- Lets the pilot see a drone's status lamp from below, and closes its hole in the belly.
- The belly is of ASA, 1.6 mm thick with a round hole of 12.2 mm. Datum: its inner face on the hole's axis, z up into the craft.
- A circuit board lies overhead with its underside at z = 5; the lamp on it shines down.
- The lens goes in from inside, before the board, and must not be pushed out or in by a finger or a stone afterwards.
- No load beyond that; outdoors, 0 to 35 °C, grit and wet grass on its face.
- The light should be visible from the side as well as from straight below.
- Yearly need: 100,000.

This is a small clear cup with a flange. I mould it in polycarbonate, because a brittle clear plastic would chip on stones, and polish the mould so that it needs no later work.

The body is 12 mm across, 0.1 mm clear of the hole all round. The flange is 15.6 mm across and 1.2 mm thick. It laps the belly by 1.7 mm, so nothing can pull the lens out downward, and glue under it resists a push from below. At z = 1.2 it stays well under the board.

The face is a very flat cone, of about 4°: it stands 1 mm proud of the belly in the middle and 0.6 mm at the rim, with a rounded edge, so some light leaves sideways. Inside, the cup is hollow. That keeps the window about 1.4 mm thick and the wall close to it, so the part cools evenly and without sink marks.

CAD program (CadQuery, mm):

```python
"""Status lens. z = 0 is the belly's inner face."""

import cadquery as cq

WALL = 1.6
STATUS_D = 12
BLEND = 1  # the arc starts and ends so far from its corner

foot = cq.Vector(0, -WALL - 1)
corner = cq.Vector(STATUS_D / 2 - 0.1, -WALL - 0.6)
rim = cq.Vector(STATUS_D / 2, 0)
a = corner + (foot - corner).normalized() * BLEND
b = corner + (rim - corner).normalized() * BLEND

lens = (
    cq.Workplane("XZ")
    .moveTo(foot.x, foot.y)
    .lineTo(a.x, a.y)
    .tangentArcPoint((b.x, b.y), relative=False)
    .lineTo(rim.x, rim.y)
    .lineTo(STATUS_D / 2 + 1.8, 0)
    .lineTo(STATUS_D / 2 + 1.8, 1.2)
    .lineTo(STATUS_D / 2 - 1.3, 1.2)
    .lineTo(STATUS_D / 2 - 1.5, -WALL + 0.6)
    .lineTo(0, -WALL + 0.4)
    .close()
    .revolve(360, (0, 0, 0), (0, 1, 0))
)

result = lens
```
